This tube is the outer part of a drone's folding arm. It carries a pair of rotors and houses their two speed controllers, which must be cooled by outside air. 240 a year.

Positions are from the inner end:
- Outside section, set by the clamps: octagon 32 wide × 50 high, corners cut 6 × 6, its eight edges then rounded to 4.2 radius.
- Inner end: fold fitting with a 40 mm spigot, made to suit the bore, bonded and held by 3.2 mm rivets above and below at 10 and 30.
- Outer end: a plug butts at 254; a 4 mm pin enters from below at 242.
- Controllers: 70 × 16 × 30 high, from 59 to 129 and 153 to 223; M3 screws from below at 107, 121, 163 and 215.
- Load: 170 N upward at 307.
- Dry weather, dust.

The worst bending is at the first rivets: 170 N × 0.297 m = 50 N m. A 1.1 mm wall, less the rivet holes, has a section modulus of about 1,900 mm³, so the stress is 27 MPa. That is low for 6063-T6, and the bore of 29.8 × 47.8 mm takes the controllers with room for leads beside them. The tube is sawn to 254 mm and drilled in a jig.

Cooling air needs openings beside the controllers. I mill fourteen pairs of slanted slots, 3 mm wide, through both side walls, from 52 to 219 mm. They stay within 10 mm of mid-height, where bending stress is lowest, and leave the top and bottom walls whole. Each pair forms a chevron with metal left between its two slots.

The bottom wall has four 3.4 mm holes for the controllers' screws and one of 4.3 mm for the end pin.

CAD program (CadQuery, mm):

```python
"""Outer arm tube. x is measured from the drone's centre: the tube's inner end is at x = 393. z = 0 is mid-height."""

import math
import cadquery as cq

CLEAR = {3: 3.4, 4: 4.5, 5: 5.5, 6: 6.6}  # ISO 273 medium
RIVET_HOLE, RIVET_STATIONS = 3.3, (10, 30)  # blind rivets, from the tube's end
TUBE_W, TUBE_H, TUBE_FACET, TUBE_R, TUBE_WALL = 32, 50, 6, 4.2, 1.1
FOLD_R, FOLD_OUTER = 366, 27
VENT_FIRST, VENT_PITCH, VENT_COUNT, VENT_WIDTH = 451, 12.3, 14, 3
VENT_RUN, VENT_Z0, VENT_Z1 = 5, 2.6, 8.2
ESC_STARTS, ESC_HOLES = (452, 546), (10, 48, 62)
END_START, END_RING, END_PIN_HOLE = 647, 635, 4.3
ESC_SCREWS = [
    ESC_STARTS[0] + ESC_HOLES[1],
    ESC_STARTS[0] + ESC_HOLES[2],
    ESC_STARTS[1] + ESC_HOLES[0],
    ESC_STARTS[1] + ESC_HOLES[2],
]
BOTH = (1, -1)


def octagon(grow=0):
    """The section of the arm tubes, grown or shrunk all round."""
    w, h, facet = TUBE_W / 2 + grow, TUBE_H / 2 + grow, TUBE_FACET + grow * (2 - math.sqrt(2))
    right = [(w - facet, -h), (w, facet - h), (w, h - facet), (w - facet, h)]
    points = right + [(-y, z) for y, z in right[::-1]]
    return cq.Sketch().polygon(points + points[:1]).vertices().fillet(TUBE_R + grow)


def arm_tube(start, end):
    plane = cq.Workplane("YZ", origin=(start, 0, 0))
    outside = plane.placeSketch(octagon()).extrude(end - start)
    inside = plane.placeSketch(octagon(-TUBE_WALL)).extrude(end - start)
    return outside.cut(inside)


start = FOLD_R + FOLD_OUTER
tube = arm_tube(start, END_START)

rivet_holes = (
    cq.Workplane("XY")
    .pushPoints([(start + x, 0) for x in RIVET_STATIONS])
    .circle(RIVET_HOLE / 2)
    .extrude(TUBE_H, both=True)
)
tube = tube.cut(rivet_holes)

# Round-ended slots, in chevrons
rise = VENT_Z1 - VENT_Z0
for s in BOTH:
    vents = (
        cq.Workplane("XZ")
        .pushPoints([
            (VENT_FIRST + k * VENT_PITCH - VENT_RUN / 2, s * (VENT_Z0 + VENT_Z1) / 2)
            for k in range(VENT_COUNT)
        ])
        .slot2D(
            math.hypot(VENT_RUN, rise) + VENT_WIDTH,
            VENT_WIDTH,
            math.degrees(math.atan2(-s * rise, VENT_RUN)),
        )
        .extrude(TUBE_W, both=True)
    )
    tube = tube.cut(vents)

# The ESC screws and the ring's pin pass through the bottom wall only
esc_holes = (
    cq.Workplane("XY")
    .pushPoints([(x, 0) for x in ESC_SCREWS])
    .circle(CLEAR[3] / 2)
    .extrude(-TUBE_H)
)
pin_hole = cq.Workplane("XY").center(END_RING, 0).circle(END_PIN_HOLE / 2).extrude(-TUBE_H)

result = tube.cut(esc_holes).cut(pin_hole)
```
